Two serial sockets and their small board sit in an opening at the rear of a pump controller. This part closes the opening and carries them. Datum: x from the case's centre line, y back from the front, z up from the bench.

Requirements:
- Fill the opening x -74.3 to 2.3, z 94.2 up to the cover's underside at 120.79. Outer face at y 498.5.
- The rear plate's outer face is at y 497.29, below the opening, with an M3 thread at x -4.5, z 90.4.
- The cover's screw, M3, comes down at x -48.5, y 491.7.
- Two D-sub 9 sockets at x -54.5 and -15, z 108.4, posts 25 apart. Plugging takes about 30 N each.
- Board: x -72 to 0, y 448 to 496, underside at z 100.5, holes at x -66 and -20, y 468.
- It goes in from behind with the board already on it. 1,500 a year.

One folded piece can be panel, shelf and cover support together, so the sockets and their board are finished on the bench. I punch and fold it from 1.21 mm DC01 steel and zinc-plate it.

The panel leaves 0.3 mm at the sides of the opening. A 13 x 9 mm tab hangs from its lower edge, laps over the rear plate and takes one screw. The top edge folds in by 12 mm and has a drawn, tapped collar for the cover's screw.

The lower edge folds into a shelf 37 mm deep. It reaches y 461.5, just past the board's holes at 468, where two 6 mm standoffs are pressed in. The board's inner end overhangs. Its outer end hangs on the sockets, whose posts are screwed to the panel, so the 30 N of plugging goes into steel and not into solder joints.

The part in build123d (millimetres):

```python
"""Serial plate, drawn lying on its outer face: x is the brief's x, y its height z above the bench, and z runs forward from the outer face at the brief's y 498.5."""

from build123d import *

T, BEND_R = 1.21, 1
BEND = T + BEND_R
FLANGE = 12
SCREW_EDGE = 5.6
RELIEF_W, RELIEF_DEPTH, SCREW_RELIEF = 2, 0.8, 10
M3 = 3
M3_CLEAR = 3.4
STANDOFF_D = 4.2
COLLAR_H = 1.1
FOOT_H = 12
CASE_H = 110
REAR = 498.5
TOP = FOOT_H + CASE_H
LID = TOP - T
BACK = REAR - T  # the rear plate laps under its neighbours without joggles
SERIAL_X = (-74, 2)
SERIAL_Z = 94.5
SERIAL_TAB = (13, 9)
DSUB9_POSTS = 25
DSUB_AXIS = 6.3
PCB = 1.6
PCB_HOLE = 3.2
SHELF_POST = 6
SERIAL_HOLES = [(-66, 468), (-20, 468)]
SHELF = 37
SERIAL_AT = [(x, SERIAL_Z + SHELF_POST + PCB + DSUB_AXIS) for x in (-54.5, -15)]
UP = (0, 0, 1)
RIGHT = (1, 0, 0)
FORE = (0, -1, 0)
AFT = (0, 1, 0)
CUT = Mode.SUBTRACT


def seat(x, y, z, way):
    """A place whose z points this way; on an upright face its y points up."""
    return Plane((x, y, z), RIGHT if way[2] else Vector(UP).cross(Vector(way)), way).location


def abreast(pitch):
    return [(-pitch / 2, 0), (pitch / 2, 0)]


def on_rear(points, y=BACK):
    return [seat(x, y, z, AFT) for x, z in points]


def on_top(points):
    return [seat(x, y, TOP, UP) for x, y in points]


SERIAL_PLATE = seat(0, REAR, 0, FORE)
REAR_ROW = BACK - SCREW_EDGE
COVER_RETURN, COVER_SERIAL, COVER_REAR = (on_top([(x, REAR_ROW)]) for x in (-78, -48.5, 49))
SERIAL_REAR = on_rear([(-4.5, 90.4)], REAR)


def span(size):
    return size if isinstance(size, tuple) else (-size / 2, size / 2)


def block(x, y, z, mode=Mode.ADD):
    """A box; each size is a pair of limits, or a width about the origin."""
    limits = [span(size) for size in (x, y, z)]
    with Locations(tuple(sum(ends) / 2 for ends in limits)):
        Box(*(abs(b - a) for a, b in limits), mode=mode)


def rounds(d, z, points=((0, 0),), mode=Mode.ADD):
    """Cylinders along z, between two heights."""
    with Locations(*[(x, y, min(z)) for x, y in points]):
        Cylinder(d / 2, max(z) - min(z), align=(Align.CENTER, Align.CENTER, Align.MIN), mode=mode)


def holes(d, points):
    with Locations(*points):
        Hole(d / 2)


def local(place, seats):
    return [place.inverse() * one for one in seats]


def spots(place, seats):
    return [tuple(one.position)[:2] for one in local(place, seats)]


def collars(seats, depth=T):
    """Drawn and tapped collars in the sheet whose face lies this deep under the screws' seats."""
    with Locations(*seats):
        rounds(M3 + T, (-depth - T - COLLAR_H, -depth - T))
        rounds(M3, (-depth - T - COLLAR_H, -depth), mode=CUT)


def flange(start, end, height, screws=(), up=UP):
    """A square fold along the outer corner from start to end, with the sheet on its left; it is relieved at its ends and at each screw."""
    along = Vector(end) - Vector(start)
    plane, length = Plane(start, along, up), along.length
    with Locations(plane):
        block((0, length), (-BEND, BEND), (0, T), CUT)
        for ends in (-RELIEF_W, 0), (length, length + RELIEF_W):
            block(ends, (-BEND, BEND + RELIEF_DEPTH), (0, T), CUT)
    with BuildSketch(Plane(start, plane.y_dir, plane.x_dir)) as section:
        with BuildLine():
            Polyline((0, BEND), (0, height), (T, height), (T, BEND))
            CenterArc((BEND, BEND), BEND_R, 180, 90)
            Line((BEND, T), (BEND, 0))
            CenterArc((BEND, BEND), BEND, 180, 90)
        make_face()
    extrude(section.sketch, length, plane.x_dir)
    for screw in screws:
        collars([screw])
        with Locations(plane.location * Pos(plane.to_local_coords(screw.position).X, 0)):
            block(SCREW_RELIEF, (0, BEND), (0, BEND), CUT)


def dsub_cut_out(posts):
    block(posts - 6, 11, (0, T), CUT)
    rounds(PCB_HOLE, (0, T), abreast(posts), CUT)


left, right = SERIAL_X
with BuildPart() as plate:
    block(SERIAL_X, (SERIAL_Z, LID), (0, T))
    block((right - SERIAL_TAB[0], right), (SERIAL_Z - SERIAL_TAB[1], SERIAL_Z), (0, T))
    flange((right, LID), (left, LID), FLANGE, local(SERIAL_PLATE, COVER_SERIAL))
    flange((left, SERIAL_Z), (right - SERIAL_TAB[0] - RELIEF_W, SERIAL_Z), SHELF)  # shelf for the serial board
    with Locations(SERIAL_PLATE.inverse() * Pos(0, 0, SERIAL_Z)):
        rounds(STANDOFF_D, (0, T), SERIAL_HOLES, CUT)
    holes(M3_CLEAR, spots(SERIAL_PLATE, SERIAL_REAR))
    with Locations(*SERIAL_AT):
        dsub_cut_out(DSUB9_POSTS)

result = plate.part
```
